The customer fills a small water tank through a plain 14 mm hole in its 2 mm thick roof and then closes it by hand. The closure must stay in when the tank is carried or tipped, come out with wet fingers hundreds of times, and still let air in as a pump slowly draws the water off. Above the roof there is 5.8 mm of free height, and 50,000 closures are required each year.

A thread would need height and a second moulded form in the tank, so I use a soft plug that pushes in. Silicone stays supple in water and survives being squeezed through the hole many times.

The neck is 14.5 mm in diameter, 0.5 mm over the hole, which makes the seal. Just under the roof a bead swells to 15.2 mm and keeps the plug in, and below it a taper leads it into the hole. The neck is hollow, so it folds inward as the bead passes.

The cap is 18 mm wide and 1.4 mm thick, well within the free height, with a tab to pull at one side. A 0.8 mm hole lets air in. It may let a drop out if a full tank is turned over. The plug is pressed, and its bead strips out of the tool.

CAD program (build123d, mm):

```python
"""Filler plug. ."""

from build123d import *

DRAFT = 0.6
BIN_WALL = 2.0


def discs(d, *points):
    with BuildSketch() as sketch:
        with Locations(*(points or [(0, 0)])):
            Circle(d / 2)
    return sketch.sketch


def slot(length, width, x=0, y=0):
    with BuildSketch() as sketch:
        with Locations((x, y)):
            SlotOverall(length, width)
    return sketch.sketch


def curve(*points):
    """A closed outline; a point with a third entry, "arc", lies in the middle of an arc between its neighbours."""
    edges = []
    for before, point, after in zip([points[-1], *points], points, [*points[1:], points[0]]):
        if len(point) == 3:
            edges.append(Edge.make_three_point_arc(before, point[:2], after))
        elif len(after) == 2:
            edges.append(Edge.make_line(point, after))
    with BuildSketch() as sketch:
        make_face(edges)
    return sketch.sketch


def prisms(sketch, z0, z1, draft=DRAFT, on=Plane.XY):
    """Solids from the sketch at z0 to z1, narrowing toward z1 by the draft."""
    solids, way = [], Vector(0, 0, z1 - z0)
    for face in sketch.faces():
        solid = Solid.extrude(Pos(0, 0, z0) * face, way)
        if draft:
            solid = solid.draft([f for f in solid.faces() if abs(f.normal_at().Z) < 0.5], Plane((0, 0, z0), z_dir=way), draft)
        solids.append(on.location * solid)
    return solids


def pad(sketch, z0, z1, draft=DRAFT, on=Plane.XY):
    add(prisms(sketch, z0, z1, draft, on))


def pocket(sketch, z0, z1, draft=DRAFT, on=Plane.XY):
    add(prisms(sketch, z0, z1, draft, on), mode=Mode.SUBTRACT)


def bore(d, z0, z1, *points, on=Plane.XY):
    pocket(discs(d, *points), z0, z1, 0, on)


def spin(*profile, x=0, y=0, mode=Mode.ADD):
    revolve(Pos(x, y) * (Plane.XZ * curve(*profile)), Axis((x, y, 0), (0, 0, 1)), mode=mode)


with BuildPart() as part:
    spin((0, 0), (5.4, 0), (5.4, -3.6), (6.7, -3.6), (7.6, -2.3), (7.25, -BIN_WALL), (7.25, 0), (9, 0), (9, 1.4), (0, 1.4))
    pad(slot(14, 7, -8, 0), 0, 1.4, 0)
    bore(0.8, 0, 1.4)  # air comes in here as the pump draws water

result = part.part
```
